The rotor core of an eight-pole servo motor is a stack 90 mm long. I need its sheet.

It goes on a 36 mm shaft with a keyway 6 wide and 3 deep, and passes up to 14.3 N m. Outside it carries two rows of eight magnets, each spanning 38 degrees with an inner radius of 31.55 mm. They are glued on and must be spaced by the core itself. To cut cogging, the rear row has to stand 7.5 degrees round from the front row, while the keyway runs straight.

The core is bonded together and to the shaft, and runs at 2,000 rpm. At 0.5 mm a sheet, that makes 180 per motor and 1.08 million a year, so I want one die, not two.

One die for two magnet positions means a sheet that works both ways up. Eight nibs on the rim space the magnets, and they stand 3.75 degrees off the position that would be symmetrical about the tab. Turned over, the sheet puts them 3.75 degrees off the other way, which gives the 7.5 degrees.

The sheet is M400-50A electrical steel, 0.5 mm thick, from a progressive die. The rim is 63 mm across. A nib is 3.6 mm wide and 1 mm high; beside a 38 degree magnet that leaves about 0.25 mm per pole for glue.

The bore is 36.1 mm, so the stack slides on. Its tab is 5.9 mm wide and 2.5 deep, clear of the keyway's floor. At peak torque the tabs press on the keyway with about 5 MPa, before the bond takes its share. Two 3 mm holes lie opposite each other at radius 23, so they still line up in a turned sheet.

The model, in OpenSCAD:

```openscad
// Rotor lamination.

$fn = 192;

SHEET_T = 0.5;
CORE_SEAT_D = 36;
KEY_W = 6;
TAB_DEPTH = 2.5;
CORE_PLAY = 0.1;
POLES = 8;
ROTOR_CORE_D = 63;
NIB_W = 3.6;
NIB_H = 1;
ROTOR_PIN_R = 23;
ROTOR_PIN_D = 3;
SKEW = 7.5;

module rounded_rectangle(size, r) {
    offset(r = r)
        square([size[0] - 2 * r, size[1] - 2 * r], center = true);
}

module sheet_profile() {
    difference() {
        union() {
            circle(d = ROTOR_CORE_D);
            for (i = [0 : POLES - 1])  // nibs space the magnets
                rotate(180 / POLES - SKEW / 2 + i * 360 / POLES)
                    translate([ROTOR_CORE_D / 2, 0])
                        rounded_rectangle([2 * NIB_H, NIB_W], 0.3);
        }
        circle(d = CORE_SEAT_D + CORE_PLAY);
        for (a = [0, 180])
            rotate(a)
                translate([ROTOR_PIN_R, 0])
                    circle(d = ROTOR_PIN_D);
    }
    translate([0, CORE_SEAT_D / 2])  // the tab drives the shaft
        rounded_rectangle([KEY_W - CORE_PLAY, 2 * TAB_DEPTH], 0.3);
}

linear_extrude(height = SHEET_T)
    sheet_profile();
```
